A wall that keeps hands in an instrument's plate bay away from the mains parts behind it. 300 a year.

- Datum: centre plane x = 0, base top z = 0, the wall's front face y = 0, forward positive; mm.
- Sides: uprights with inner faces at x ±148.5.
- Below: the base, bare aluminium and earthed, tapped M4 at x −120, 0 and 120, y −13.
- Above: a shelf with its underside at z 220 and M3 nuts at x ±90, y 11. The shelf's side flanges hang down to z 202, with inner faces at x ±146.5.
- Two 4 mm air tubes and two wires pass at x −90, z 177, in a grommet for a 14 mm hole.
- A cable clip is screwed to the front with M3 at x −48, z 82; it must come off from the front alone when a cable is changed.
- Load: a hand pressing with 50 N. Mains terminals end 28 behind the front face.
- Dry indoor air.

This is a barrier with light load, so one piece of 2 mm 5052 sheet does it, laser-cut and folded. It stays bare, so that its foot and screws earth it through the base. The foot turns back over the base's screws and the head turns forward under the shelf, so each row of screws is reached from its own side.

The web is 295 mm wide, which leaves 1 mm to each upright: too little for a finger, enough to slide in. Above z 201 it narrows to 287 mm and passes between the shelf's flanges with 3 mm each side.

Pressed with 50 N at mid-height, the web bends as a beam between its flanges by about 50 × 216³ / (48 × 70,000 × 197) = 0.8 mm. The terminals are some 26 mm behind its back, so thicker sheet brings nothing.

The clip's hole is 4.2 mm, for a pressed-in M3 nut, so that the clip comes off from the front alone.

CAD program (CadQuery, mm):

```python
"""Partition. Drawn in (x, z), its front face on z = 0 and its back on z = 2. It closes the mains room from base to shelf against the bay that the door opens.

Heights count from the bench, 28 below the base's top, and y from the instrument's rear face, 86 behind the wall's front face.
"""

import cadquery as cq

SIDES = (-1, 1)


def row(middle, pitch, count):
    return [middle + pitch * (k - (count - 1) / 2) for k in range(count)]


CLEAR = {2.5: 2.9, 3: 3.4, 4: 4.5, 5: 5.5}
CLINCH = {3: (6.3, 1.5, 4.2), 4: (7.9, 2, 5.4)}  # body, its height, shank
SKIN = 1.5  # covers: thickness and inside bend radius
HALF = 160  # half the tower's width
FOOT_H = 20
BASE_T = 8
BASE_Z = FOOT_H + BASE_T
UPRIGHT_T = 10
OUTER = HALF - SKIN
INNER = OUTER - UPRIGHT_T
CHASSIS_T, CHASSIS_FLANGE = 2, 20
SHELF_Z = 250
TUBE_GROMMET = (-90, 205, 14)
PARTITION_Y, PARTITION_CLIP = 86, (-48, 110)  # its front face: below the shelf, all mains parts lie behind it
PARTITION_FEET = [(x, PARTITION_Y - 13) for x in row(0, 120, 3)]
PARTITION_HEADS = [(s * 90, PARTITION_Y + 11) for s in SIDES]


def drills(plane, points, d, depth):
    return cq.Workplane(plane).pushPoints(points).circle(d / 2).extrude(depth)


def seen_from_front(points):
    """Places (x, y) in the instrument as (x, z) on the partition's flanges."""
    return [(x, PARTITION_Y - y) for x, y in points]


t = CHASSIS_T
side, neck, low, top, deep = INNER - 1, INNER - 5, BASE_Z + 2 * t, SHELF_Z - 3 * t, CHASSIS_FLANGE - 2 * t
step = SHELF_Z - CHASSIS_FLANGE - 1  # under the shelf's cheeks
foot, head = low - 2 * t, top + 2 * t  # outer faces of the flanges

# the folded section, at full width
partition = (
    cq.Workplane("YZ")
    .moveTo(foot, 2 * t + deep)
    .lineTo(foot, 2 * t)
    .tangentArcPoint((low, 0), relative=False)
    .lineTo(top, 0)
    .tangentArcPoint((head - t, -t), relative=False)
    .lineTo(head - t, -t - deep)
    .lineTo(head, -t - deep)
    .lineTo(head, -t)
    .tangentArcPoint((top, t), relative=False)
    .lineTo(low, t)
    .tangentArcPoint((foot + t, 2 * t), relative=False)
    .lineTo(foot + t, 2 * t + deep)
    .close()
    .extrude(side, both=True)
)

# the neck between the shelf's cheeks
notch = (
    cq.Workplane("XY")
    .box(side - neck + 5, SHELF_Z - step, 50, centered=(False, False, True))
    .edges("|Z")
    .edges("<X")
    .edges("<Y")
    .fillet(1)
    .translate((neck, step, 0))
)
partition = partition.cut(notch).cut(notch.mirror("YZ"))

foot_plane = cq.Plane(origin=(0, foot, 0), xDir=(1, 0, 0), normal=(0, -1, 0))
head_plane = cq.Plane(origin=(0, head, 0), xDir=(1, 0, 0), normal=(0, -1, 0))
partition = (
    partition.cut(drills("XY", [TUBE_GROMMET[:2]], TUBE_GROMMET[2], t))
    .cut(drills("XY", [PARTITION_CLIP], CLINCH[3][2], t))
    .cut(drills(foot_plane, seen_from_front(PARTITION_FEET), CLEAR[4], -t))
    .cut(drills(head_plane, seen_from_front(PARTITION_HEADS), CLEAR[3], t))
)

result = partition
```
